The carriage that moves a truck's mast in and out has two side plates joined by a cross beam, and it needs a level plate to stiffen that beam. The side plates' inner faces are at y = ±420 and their tops at z = 285. The beam's rear face is at x = 910. It is 25 mm thick, and from y = 180 to 300 on each side it is notched open at the top for hoses. A cylinder pulls the beam backwards at y = ±43 with up to 31 kN, while rubber buffers stop the side plates. Hose carriers lie below, up to z = 267, and a battery cradle passes above at z = 290. x is from the truck's drive end, z from the floor. One per truck, 300 a year.

When the buffers stop the side plates, the beam bends backwards, and at its hose notches it has little left to resist with. The deck bridges them. It lies flat behind the beam, where its depth works in the direction of the pull.

At y = 180, the inner end of a notch, the moment is 15.5 kN x 240 mm = 3.7 kN m. The deck is 80 mm deep there and 12 mm thick, and would carry that alone at 291 MPa, within S355. In the middle it shares the load with the beam.

Its top is flush with the side plates at z = 285. That leaves 5 mm under the cradle and 6 mm over the hose carriers, so a much thicker plate would not fit. At the sides it widens to 150 mm, for a long weld on each side plate, and 40 mm radii ease the change. It is laser-cut and needs no holes or bends.

CAD program (build123d, mm):

```python
"""Sled deck."""

from build123d import *

SLED_Y = 420
SLED_Z = (135, 285)
UPRIGHT_X, BEAM_T, SLED_DECK_T = 935, 25, 12


def figure(corners):
    """A face through corners (u, v) or (u, v, radius)."""
    face = Face(Wire.make_polygon([c[:2] for c in corners]))
    for c in corners:
        if len(c) == 3 and c[2]:
            face = face.fillet_2d(c[2], [min(face.vertices(), key=lambda v: (Vector(v) - Vector(c[:2])).length)])
    return face if face.normal_at().Z > 0 else -face


def outline(*corners, mode=Mode.ADD):
    add(figure(corners), mode=mode)


front = UPRIGHT_X - BEAM_T
with BuildPart() as plate:
    with BuildSketch(Plane.XY.offset(SLED_Z[1])):
        outline((front, -SLED_Y), (front, SLED_Y), (760, SLED_Y), (760, 380), (830, 330, 40), (830, -330, 40), (760, -380), (760, -SLED_Y))
    extrude(amount=-SLED_DECK_T)

result = plate.part
```
